- Function: hinge pin for one gripping jaw of a subsea saw. It turns with the jaw.
- Datum: the outer face of the jaw's outer plate, on the hinge axis.
- The jaw has two 15 mm steel plates with 50 mm bores and a 50 mm gap between them, so the inner plate's far face is 80 mm from the datum.
- Between them, bronze bushes with a 50 mm bore take the load, backed by steel over the middle 42 mm.
- The outer plate has two tapped M10 holes on its outer face, 72 mm apart, on a line 34 mm from the axis. They are free for holding the pin.
- A saw blade runs 74 mm beyond the inner plate. The outer side is open.
- Load: up to 85 kN across the pin, over 88 degrees of slow turning.
- Seawater and grit, without greasing; the pin must come out on deck.
- Yearly need: 16.

The plates' middles are 65 mm apart and the bushes spread the load over 42 mm. Each half takes 42.5 kN × 22 mm = 935 N m, which is 77 MPa in a 50 mm pin. Type 316 stainless bears that, and it needs no coating that grit could wear off in the bushes.

The pin is turned to 49.88 mm, so it slides through both plates by hand. It ends flush with the inner plate and stands out 22 mm on the open side, where it can be gripped and drawn.

A cross slot 8.5 mm wide and about 7 mm deep is cut in that stub, right at the outer plate's face. An 8 mm keeper on the two M10 holes drops into it, and stops the pin from both sliding and turning in the plates. Bending is low there, so the slot costs no strength. Chamfers of 2 mm lead the pin through the bores.

The part in CadQuery (millimetres):

```python
"""Pivot pin."""

import cadquery as cq

JAW_T, JAW_GAP = 15, 50
PIN_D = 50
PIN_PLAY = 0.12
PIN_STUB = 22
KEEPER_L = 104
KEEPER_W = 32
KEEPER_T = 8
KEEPER_AT = 34
KEEPER_PLAY = 0.5

grip = JAW_GAP + 2 * JAW_T
play = PIN_PLAY

keeper_slot = (
    cq.Workplane("XY")
    .box(KEEPER_L, KEEPER_W + KEEPER_PLAY, KEEPER_T + KEEPER_PLAY)
    .translate((0, KEEPER_AT, KEEPER_T / 2))
)

pin = (
    cq.Workplane("XY", origin=(0, 0, -grip))
    .circle((PIN_D - play) / 2)
    .extrude(grip + PIN_STUB)
    .edges("%CIRCLE")
    .chamfer(2)
    .cut(keeper_slot)
)

result = pin
```
